A wafer pre-aligner's lift runs on one upright ball rail. We need the support that holds this rail between the unit's base and its deck.

Datum: middle of the rail's seat at the base, x toward the rail, z up.
- Base and deck are 89.65 mm apart. Both have 4.5 mm holes at x -5, y ±13. Two 3 mm dowels stand 3.65 mm down from the deck at x -5, y ±7.
- Rail: 12 mm wide, 85 long, starting at z 2.65. It has M4 threads in its back at z 7.65, 32.65, 57.65 and 82.65, and must be kept straight sideways.
- The guide's block, 27 mm wide, runs 3 mm in front of the seat.
- A circuit board's edge lies at x -13, z 8 to 9.6.
- Hand force on the lift's supports: 3.8 N m forward or 3.0 N m sideways.
- 150 a year, for a cleanroom at 5 to 40 °C.

This is a 10 x 40 mm plate, 89.65 mm high, milled from 6061-T6 and anodised. It fills the space between base and deck and is screwed to both, with M4 threads 11 mm deep in each end.

If the plate took the whole forward moment in bending, the section at a rail screw would see 3,800 / ((40 - 8) x 10² / 6) = 7 MPa.

A shoulder on one side of the seat runs the full height, and the rail is pushed against it. It stands 1.5 mm high, which leaves 1.5 mm under the passing block.

The rail is threaded from its back, so its screws come through the plate. Their heads are sunk 4.5 mm. Left proud, the lowest would reach x -14 and hit the circuit board.

Two 3.02 mm holes in the top slip over the deck's dowels, so the column returns to its place when it has been off. They are 6 mm deep, more than the dowels need.

CAD program (CadQuery, mm):

```python
"""Guide column. x = 0 is the rail's seat, z = 0 its foot on the base."""

import cadquery as cq

PLATE = 6.35
PRESS = 0.02  # goes on the holes that slip over a dowel
FRAME_DOWEL_D = 3
DOWEL_DEPTH = 6
PITCH = {2: 0.4, 2.5: 0.45, 3: 0.5, 4: 0.7, 5: 0.8, 8: 1.25}
CLEAR = {2: 2.4, 2.5: 2.9, 3: 3.4, 4: 4.5}
COUNTERBORE = {2: 4.5, 2.5: 5, 3: 6, 4: 8}
DECK_Z = 96
RAIL_W = 12
RAIL_L = 85
RAIL_Z = 9
RAIL_PITCH = 25
RAIL_HOLES = 4
RAIL_SINK = 4.5
RAIL_SCREW_Z = [RAIL_Z + RAIL_L / 2 + RAIL_PITCH * (k - (RAIL_HOLES - 1) / 2) for k in range(RAIL_HOLES)]
COLUMN_T, COLUMN_W, COLUMN_SHOULDER, COLUMN_SCREW_Y, COLUMN_DOWEL_Y = 10, 40, 1.5, 13, 7
COLUMN_H = DECK_Z - PLATE
COLUMN_THREAD = 11


def tap(body, d, depth):
    """Blind threads; the tap drill goes three pitches deeper."""
    return body.cboreHole(d - PITCH[d], d, depth, depth + 3 * PITCH[d])


head = cq.Workplane("XY", origin=(-COLUMN_T / 2, 0, COLUMN_H))
foot = cq.Workplane("YX", origin=(-COLUMN_T / 2, 0, 0))
back = cq.Workplane("ZY", origin=(-COLUMN_T, 0, 0))

part = cq.Workplane("XY", origin=(-COLUMN_T, 0, 0)).box(
    COLUMN_T, COLUMN_W, COLUMN_H, centered=(False, True, False)
)
# the rail's reference shoulder
part = part.union(
    cq.Workplane("XY", origin=(0, RAIL_W / 2, 0)).box(
        COLUMN_SHOULDER, (COLUMN_W - RAIL_W) / 2, COLUMN_H, centered=False
    )
)
part = (
    part.copyWorkplane(back)
    .pushPoints([(z - PLATE, 0) for z in RAIL_SCREW_Z])
    .cboreHole(CLEAR[4], COUNTERBORE[4], RAIL_SINK)
)
part = tap(part.copyWorkplane(head).pushPoints([(0, -COLUMN_SCREW_Y), (0, COLUMN_SCREW_Y)]), 4, COLUMN_THREAD)
part = tap(part.copyWorkplane(foot).pushPoints([(-COLUMN_SCREW_Y, 0), (COLUMN_SCREW_Y, 0)]), 4, COLUMN_THREAD)
part = (
    part.copyWorkplane(head)
    .pushPoints([(0, -COLUMN_DOWEL_Y), (0, COLUMN_DOWEL_Y)])
    .hole(FRAME_DOWEL_D + PRESS, DOWEL_DEPTH)
)

result = part
```
